This piece closes the back of a small frameless motor in a welding arm's wrist and carries what plugs in there. Datum: the motor housing's back face, on the axis.

- Housing: 61 mm outside, bore 50 H7. Four M3 screws on a 55.5 mm circle clamp shield and housing together.
- A ring nut 21 mm across spins inside, its end 1 mm in from the datum.
- A 10 mm cable tube ends on the axis in a plain bearing 12 mm outside and 6 long, pressed in.
- A slip ring sits on the outside, on two M3 screws on a 22 mm circle.
- The motor's socket, M12 x 1 with a 6 mm stub, sits 16 mm off the axis, square to the slip ring's screws and midway between two of the four clamping screws.
- The shield must conduct to the housing, for earthing.

Loads are cable tugs only. 200 are needed yearly.

The cable tube has to run true to the motor, so the bearing's bore and the spigot that enters the housing are turned in one chucking. I turn the piece from 6061-T6 bar, drill it, and leave it bare: anodising would insulate the earth path.

The disc is 61 mm across like the housing, and 6 mm thick. That equals the plain bearing's length, gives the M12 socket six full turns of thread, and gives the slip ring's M3 screws nearly twice their diameter.

The spigot is 49.96 mm across and 2 mm long. Its inside is opened to 45 mm, flush with the datum, because the ring nut turns only 1 mm away. The 12 mm bore and the socket's thread leave 4 mm of metal between them.

The part in CadQuery (millimetres):

```python
"""J6 end shield. The datum, the housing's back face, is at z = 15; z grows into the motor, so the outside face is at z = 9."""

import cadquery as cq

CLEAR = {2.5: 2.9, 3: 3.4, 4: 4.5, 5: 5.5, 6: 6.6, 8: 9, 10: 11, 16: 18}

PLAY = 0.04  # what comes off a pilot or shaft that slips into an H7 bore
J6_PILOT = (50, 1.5)  # of the gear unit at the motor's other end: its pilot (diameter, height), which fits a bore of the same diameter at that end of the housing
J6_MOTOR_TAPS_D = 55.5  # the circle of its taps for the four clamping screws
J6_MOTOR_D = 61
SHIELD_BACK = 9
MOTOR_BACK = 15
STATOR_D = J6_PILOT[0]
SHIELD_BORE = 12
J6_PLUG_AT = (0, 16)

plate = (
    cq.Workplane("XY", origin=(0, 0, SHIELD_BACK))
    .circle(J6_MOTOR_D / 2)
    .circle(SHIELD_BORE / 2)
    .extrude(MOTOR_BACK - SHIELD_BACK)
    .faces("|Z")
    .edges()
    .chamfer(0.5)
)

pilot = (
    cq.Workplane("XY", origin=(0, 0, MOTOR_BACK))
    .circle((STATOR_D - PLAY) / 2)
    .circle((STATOR_D - 5) / 2)
    .extrude(2)
    .faces(">Z")
    .edges()
    .chamfer(0.5)
)

# Tapped holes are drawn at their major diameter.
result = (
    plate.union(pilot)
    .copyWorkplane(cq.Workplane("XY", origin=(0, 0, MOTOR_BACK)))
    .polarArray(J6_MOTOR_TAPS_D / 2, 45, 360, 4)
    .hole(CLEAR[3])
    .pushPoints([J6_PLUG_AT])
    .hole(12)  # port, M12 x 1
    .pushPoints([(11, 0), (-11, 0)])
    .hole(3)  # slip ring taps, M3
)
```
